Two aluminium columns carry the bridge of a benchtop soldering robot, one on each side. Their outer, front and rear faces need a cover that matches the base.

- Column: 38 mm wide and 80 mm deep, with 2 mm corner radii. The inner face has slots and may stay open.
- Both 80 mm-spaced faces have M4 threads through a 4 mm wall, 6 mm from the inner face, at 45 and 310 mm above the deck.
- The deck is below, and the bridge's underside is 335 mm above it.
- The column stands 1.5 mm inside the base's side and rear faces; the cover should end flush with them.
- It must come off with the bridge in place.
- 600 a year. No load but knocks.

The cover has to go on sideways, because deck and bridge close both ends. That makes it a channel, open toward the column's inner face: 83 mm across, 39.5 mm deep and 334.7 mm high, which leaves 0.3 mm under the bridge.

Sheet of 1.5 mm fills the step to the base's faces exactly. It is laser cut and folded twice. The inner bend radius is 1.5 mm, less than the column's 2 mm corner, so the sheet lies flat on all three faces.

Four 4.5 mm holes, two in each flange, meet the column's threads. The screws sit at the front and rear, and the outer side stays plain. The holes mirror each other, so one part fits the left and right columns. DC01 folds well and takes the powder coat.

The part in CadQuery (millimetres):

```python
"""Column cover."""

import cadquery as cq

SHEET, BEND_R, SEAM = 1.5, 1.5, 0.3
CLEAR = {2: 2.4, 3: 3.4, 4: 4.5, 5: 5.5, 6: 6.6, 8: 9}
DECK_Z = 140
COLUMN_W = 38
COLUMN_D = 80
COLUMN_SCREW_X, COLUMN_SCREW_Z = 6, (185, 450)
BRIDGE_Z = 475

out, half = COLUMN_W + SHEET, COLUMN_D / 2 + SHEET
height = BRIDGE_Z - DECK_Z - SEAM

inside = (
    cq.Workplane("XY")
    .box(COLUMN_W, COLUMN_D, height, centered=(False, True, False))
    .edges("|Z and >X")
    .fillet(BEND_R)
)
screw_holes = (
    cq.Workplane("XZ")
    .pushPoints([(COLUMN_SCREW_X, z - DECK_Z) for z in COLUMN_SCREW_Z])
    .circle(CLEAR[4] / 2)
    .extrude(COLUMN_D, both=True)
)
cover = (
    cq.Workplane("XY")
    .box(out, 2 * half, height, centered=(False, True, False))
    .edges("|Z and >X")
    .fillet(BEND_R + SHEET)
    .cut(inside)
    .cut(screw_holes)
)

result = cover
```
